Three 3 mm wires leave a turning tube and cross a fixed circuit board to their plugs. This piece holds them where they pass the board, so that no twist reaches the plugs.

- Datum: the board's underside, z = 0; its parts are on the +z side.
- Board: 1.6 mm thick, hole 24 mm, with a flat 11.2 mm from the axis on the +x side.
- Tube: bore 15 mm, its end at z = −4.5, turning up to 212° from where the wires lie straight. Its steel edge must not rub the wires.
- The wires bend off toward −x, to plugs 14 mm from the axis.
- It is pushed in by hand, and the board must lift off over it and the wires' plugs.
- Some grease and warmth from the electronics.
- Yearly need: 1,800.

Gripping wires and snapping into a board both call for rubber, and 1,800 a year pays for a simple press mould. NBR stands the grease.

The grip is a 5 mm plug with three 2.8 mm holes, so each 3 mm wire is squeezed by 0.2. The holes keep 0.7 mm of rubber between them. The plug sits at the bottom of a 14.2 mm nose that reaches 8 mm into the tube. The nose clears the turning bore by 0.4 mm all round and lines its edge.

Above the grip a funnel opens to 22.4 mm, so the wires can spread and bend. Lips of 0.8 mm hold the board from both sides. The upper lip is left off toward −x, where the wires leave. A flat matches the one in the hole and stops the guide from turning.

The model, in build123d:

```python
"""Arm wire guide. Here the board's underside lies at z = 144.5, not at 0; the axes point as in the brief."""

import math
from build123d import *

LEAD = 0.5  # lead-in chamfer
ARM, WRIST = SIZES = 0, 1
ROLLER_WIDTH = (16, 12)
ROLLER_RECESS = (3, 1.5)
GEAR_LENGTH = (44, 33.5)
CORD_ROOM = 1.2
SHAFT_SEAL_WIDTH = 4
SEAL_LIP = 0.8
STACK = (36, 10)
MAGNET_OVERHANG = 1
BEARING_WIDTH = 7
BEARING_LIP, BEARING_PLAY, BEARING_PROUD, WAVE_SPRING, ROTOR_COLLAR = 1.3, 0.1, 2, 0.8, (3, 2)
TUBE_BORE = (15, 8)
BRAKE_LENGTH = (17, 13)
READ_GAP = 0.5
OUTPUT_RING_WIDTH = 2
LOCK_RING_WIDTH = 2.5
CARRIER = 4
CARRIER_BOSS_LENGTH = 4.5
BOARD_HOLE = (24, 18)
BOARD_THICKNESS = 1.6
WIRE = (3, 2.1)
WIRE_WEB, WIRE_GRIP = 0.5, 0.2  # rubber between the trunk's three wires
GUIDE_PLAY, GUIDE_GRIP, GUIDE_GRIP_AT, GUIDE_LIP, GUIDE_FLAT = 0.8, 5, (2.5, 1), 0.8, 0.8  # wire guide in the board's hole


def both(level):
    return tuple(level(j) for j in SIZES)


Z_CUP = both(lambda j: ROLLER_WIDTH[j] - ROLLER_RECESS[j])
Z_CAN = both(lambda j: Z_CUP[j] + GEAR_LENGTH[j])
Z_SEAL = both(lambda j: Z_CAN[j] + CORD_ROOM)
Z_SPRING = both(lambda j: Z_SEAL[j] + SHAFT_SEAL_WIDTH + SEAL_LIP)
Z_FRONT_BEARING = both(lambda j: Z_SPRING[j] + WAVE_SPRING)
Z_ROTOR = both(lambda j: Z_FRONT_BEARING[j] + BEARING_WIDTH + ROTOR_COLLAR[j])
Z_STACK = both(lambda j: Z_ROTOR[j] + MAGNET_OVERHANG)
Z_ROTOR_END = both(lambda j: Z_STACK[j] + STACK[j] + MAGNET_OVERHANG)
Z_REAR_BEARING = both(lambda j: Z_ROTOR_END[j] + 0.8 + BEARING_LIP + BEARING_PLAY)
Z_HUB = both(lambda j: Z_REAR_BEARING[j] + BEARING_WIDTH)
Z_BRAKE = both(lambda j: Z_HUB[j] - BEARING_PROUD)
Z_CARRIER = both(lambda j: Z_BRAKE[j] + BRAKE_LENGTH[j])
Z_READER = both(lambda j: Z_CARRIER[j] + CARRIER)
Z_TRACK = both(lambda j: Z_READER[j] - READ_GAP)
Z_LOCK = both(lambda j: Z_TRACK[j] - OUTPUT_RING_WIDTH)
Z_TUBE_END = both(lambda j: Z_LOCK[j] + LOCK_RING_WIDTH)
Z_GRIP = both(lambda j: Z_TRACK[j] - GUIDE_GRIP_AT[j])
Z_BOARD = both(lambda j: Z_READER[j] + CARRIER_BOSS_LENGTH)
Z_PARTS = both(lambda j: Z_BOARD[j] + BOARD_THICKNESS)
CUT = Mode.SUBTRACT


def cos(angle):
    return math.cos(math.radians(angle))


def half_section(*corners):
    """The half section of a round piece through (diameter, z) corners; a third number chamfers that corner."""
    flat = [Vector(c[0] / 2, c[1]) for c in corners]
    points = []
    for k, corner in enumerate(corners):
        sides = (flat[k - 1], flat[(k + 1) % len(flat)]) if len(corner) > 2 else ()
        points += [flat[k] + (side - flat[k]).normalized() * corner[2] for side in sides] or [flat[k]]
    with BuildSketch(Plane.XZ) as section:
        Polygon(*[(p.X, p.Y) for p in points], align=None)
    return section.sketch


def circle_of(count, diameter, z, start=0, down=False):
    """Places round a bolt circle, looking up or down."""
    return [Rot(0, 0, start + k * 360 / count) * Pos(diameter / 2, 0, z) * Rot(180 * down, 0, 0) for k in range(count)]


def wire_places(j, z):
    """The trunk's three wires lie round the axis, clear of the cable tube's wall."""
    return circle_of(3, (WIRE[j] + WIRE_WEB) / cos(30), z, 60)[::-1]


def guide_funnel(j):
    nose, hole, top = TUBE_BORE[j] - GUIDE_PLAY, BOARD_HOLE[j], Z_PARTS[j] + GUIDE_LIP
    with BuildPart() as funnel:
        revolve(half_section((0, Z_GRIP[j]), (nose - 2, Z_GRIP[j]), (nose - 1.6, Z_TUBE_END[j] + 2), (hole - 3, Z_BOARD[j]), (hole - 1.6, top), (0, top)))
        split(bisect_by=Plane.YZ.offset(hole / 2 - GUIDE_FLAT - 1), keep=Keep.BOTTOM)
    return funnel.part


j = ARM

nose, seat, lip = TUBE_BORE[j] - GUIDE_PLAY, BOARD_HOLE[j] + 0.2, BOARD_HOLE[j] + 2 * GUIDE_LIP
low, flange, top = Z_GRIP[j] - GUIDE_GRIP, Z_BOARD[j] - GUIDE_LIP, Z_PARTS[j] + GUIDE_LIP
with BuildPart() as guide:
    revolve(half_section((0, low), (nose, low, LEAD), (nose, Z_TUBE_END[j] + 1), (seat - 2, flange), (lip, flange), (lip, Z_BOARD[j]), (seat, Z_BOARD[j]),
                         (seat, Z_PARTS[j]), (lip, Z_PARTS[j]), (lip, Z_PARTS[j] + 0.3), (seat, top), (0, top)))
    add(guide_funnel(j), mode=CUT)
    with Locations((BOARD_HOLE[j] / 2 - GUIDE_FLAT, 0, Z_BOARD[j])):
        Box(lip, lip, top - Z_BOARD[j], align=(Align.MIN, Align.CENTER, Align.MIN), mode=CUT)
    with Locations((-BOARD_HOLE[j] / 8, 0, Z_PARTS[j])):  # the upper lip is left off where the wires come in
        Box(lip, lip, GUIDE_LIP, align=(Align.MAX, Align.CENTER, Align.MIN), mode=CUT)
    with Locations(*wire_places(j, Z_GRIP[j])):
        Hole((WIRE[j] - WIRE_GRIP) / 2, GUIDE_GRIP)

result = guide.part
```
